The body is the carriage of an air slide and also its cylinder. Datum: its centre; x is travel, y up, z across.

- Fixed piston: 8.8 mm long, 20 mm seals, 7 bar. Its hollow rod brings the air to both chambers, so the body has no ports. Stroke 101.6 mm, plus 2.1 mm to the gland at each end.
- Glands: 22.1 mm across, 6.2 long, flush with the ends; the outer 2.55 mm is a nose 16 mm across that passes through the end cap.
- Shafts at z ±25.4, each in two ball bushings 22.2 x 31.75; up to 700 N per bushing.
- Strike washers on the shaft axes, 23.6 x 1.5, front 2.5 mm under each end; 900 N each.
- End caps: round-ended, 23.6 wide, 50.8 between centres, 2.5 thick, flush. 4-40 screws at (y, z) 7.6, −12.7 and −7.6, 12.7 at the +x end; z reversed at the other.
- Tooling on top: four 10-32 at x ±25.4, z ±12; 3/16 dowels at x 0, z ±12.

Room: 28 mm high, 80 mm wide. 500 a year.

The length follows from what the bore holds: 101.6 + 8.8 + 2 x 6.2 + 2 x 2.1 = 127 mm.

The body is milled from 6061-T6 flat bar, 76.2 x 25.4 mm. The cylinder and both guide bores run right through, so they can be drilled and reamed from one end in one set-up and the bushings line up. The cylinder is honed to 20.05 mm; the hard coat brings it back to 20 mm and gives the seals a hard track. Hoop stress at 7 bar is at most 0.7 x 22.2/(2 x 1.6) = 4.9 MPa, over the gland seats.

Each end steps down: a pocket for the cap, a seat for the gland, and a shoulder 4.0 mm deep for each washer, so the blow goes into the body and not into a bushing. Cones of 30° lead the seals in.

The tooling holes lie in the webs between the bores, and are tapped only 6.5 mm deep to stay clear of them. The price of the flat shape is thin walls: 1.6 mm over the bushings and 0.8 mm beside the caps.

The model, in CadQuery:

```python
"""Body. Carriage and cylinder barrel in one; origin at its middle."""

import math
import cadquery as cq

INCH = 25.4
BODY_L = 5 * INCH
WIDTH = 3 * INCH
THICK = 1 * INCH
END_GAP = INCH / 8  # between body and plate at the end of the stroke
SHAFT_PITCH = 2 * INCH
EDGE = 0.3  # edge break and lead-in
UNC_4_D, UNC_4_DRILL = 0.112 * INCH, 2.25
UNF_10_D, UNF_10_DRILL = 0.19 * INCH, 4.05
POINT = 140  # point angle of the drills
DOWEL_D, DOWEL_DEPTH = 3 / 16 * INCH, 5
DOWEL_DRILL, DOWEL_DRILLED = 4.6, 5.8
BUMPER_T = 5.7
CAP_T, CAP_W, CAP_PLAY = 2.5, 23.6, 0.2
POCKET_W, POCKET_LEAD = CAP_W + CAP_PLAY, 0.2
CAP_SCREW_Y = 7.6
CAP_SCREWS = [(k * CAP_SCREW_Y, -k * SHAFT_PITCH / 4) for k in (1, -1)]
CAP_TAPPED = 6.5
CAP_DRILLED = 7.6
WASHER_T = 1.5
WASHER_SUNK = BUMPER_T - END_GAP
WASHER_SEAT = WASHER_SUNK + WASHER_T  # depth of the shoulder
BUSH_D = 7 / 8 * INCH
BUSH_LEAD = 0.2
BORE = 20
HONED_D = BORE + 0.05  # before the hard coat, which with its polish leaves the bore at 20 H9 and Ra 0.4
BORE_LEAD, LEAD_ANGLE = 0.45, 30  # takes the seals in
GLAND_SEAT_D = 22.2
GLAND_L = 6.2
MOUNT_X, MOUNT_Z = 2 * INCH, 24
MOUNT_TAPPED, MOUNT_DRILLED = 6.5, 7.8


def point_length(d):
    return d / 2 / math.tan(math.radians(POINT / 2))


def turned(points):
    """A solid of revolution about z, from the (diameter, z) corners of half its section."""
    return cq.Workplane("XZ").polyline([(d / 2, z) for d, z in points]).close().revolve(360, (0, 0, 0), (0, 1, 0))


def disc(d, z, width):
    return cq.Workplane(origin=(0, 0, z)).circle(d / 2).extrude(width)


def blind_hole(d, depth, drill, drilled, lead=EDGE):
    """A tapped or reamed hole, down from z = 0, with its lead-in and the drilled end below it."""
    return turned([(0, 0), (d + 2 * lead, 0), (d, -lead), (d, -depth), (drill, -depth), (drill, -drilled), (0, -drilled - point_length(drill))])


def end_face(x, out):
    """A face square to the shafts; its coordinates are y and, seen from +x, z."""
    return cq.Plane(origin=(x, 0, 0), xDir=(0, 1, 0), normal=(out, 0, 0))


def broad_face(x, y, out):
    return cq.Plane(origin=(x, y, 0), xDir=(1, 0, 0), normal=(0, out, 0))


def lead_in(d, depth, size):
    """A cone at the mouth of a bore that begins that far under z = 0."""
    end = depth + size / math.tan(math.radians(LEAD_ANGLE))
    return turned([(0, -depth), (d + 2 * size, -depth), (d, -end), (0, -end)])


def body_end():
    """What is cut out of one end of the body, down from z = 0."""
    guide_mouth = disc(POCKET_W, -WASHER_SEAT, WASHER_SEAT - CAP_T).union(lead_in(BUSH_D, WASHER_SEAT, BUSH_LEAD))
    screw_hole = blind_hole(UNC_4_D, CAP_TAPPED, UNC_4_DRILL, CAP_DRILLED)
    # Pocket for the end cap
    pocket_lead = (
        cq.Workplane()
        .slot2D(SHAFT_PITCH + POCKET_W + 2 * POCKET_LEAD, POCKET_W + 2 * POCKET_LEAD, 90)
        .extrude(-POCKET_LEAD, taper=45)
    )
    end = (
        cq.Workplane()
        .slot2D(SHAFT_PITCH + POCKET_W, POCKET_W, 90)
        .extrude(-CAP_T)
        .union(pocket_lead)
    )
    for y, z in CAP_SCREWS:
        end = end.union(screw_hole.translate((y, z, -CAP_T)))
    # Gland seat, with lead-ins for its O-ring and for the piston's cups
    end = (
        end.union(disc(GLAND_SEAT_D, -GLAND_L, GLAND_L - CAP_T))
        .union(lead_in(GLAND_SEAT_D, CAP_T, BORE_LEAD))
        .union(lead_in(BORE, GLAND_L, BORE_LEAD))
    )
    # Washer seats
    for y in (-SHAFT_PITCH / 2, SHAFT_PITCH / 2):
        end = end.union(guide_mouth.translate((0, y, 0)))
    return end


mount = blind_hole(UNF_10_D, MOUNT_TAPPED, UNF_10_DRILL, MOUNT_DRILLED)
dowel = blind_hole(DOWEL_D, DOWEL_DEPTH, DOWEL_DRILL, DOWEL_DRILLED)
end = body_end()
ends = [end_face(out * BODY_L / 2, out) for out in (-1, 1)]

body = (
    cq.Workplane()
    .box(BODY_L, THICK, WIDTH)
    .edges("not |Y")
    .chamfer(EDGE)
    # Cylinder bore and guide bores, right through
    .faces(">X")
    .workplane(origin=(0, 0, 0))
    .hole(HONED_D)
    .pushPoints([(0, -SHAFT_PITCH / 2), (0, SHAFT_PITCH / 2)])
    .hole(BUSH_D)
)
for plane in ends:
    body = body.cut(cq.Workplane(obj=end.val().moved(cq.Location(plane))))

# Carriage face
carriage_face = cq.Workplane(broad_face(0, THICK / 2, 1))
body = body.cut(
    carriage_face.rarray(MOUNT_X, MOUNT_Z, 2, 2).eachpoint(lambda loc: mount.val().moved(loc), True)
).cut(
    carriage_face.rarray(1, MOUNT_Z, 1, 2).eachpoint(lambda loc: dowel.val().moved(loc), True)
)

result = body
```
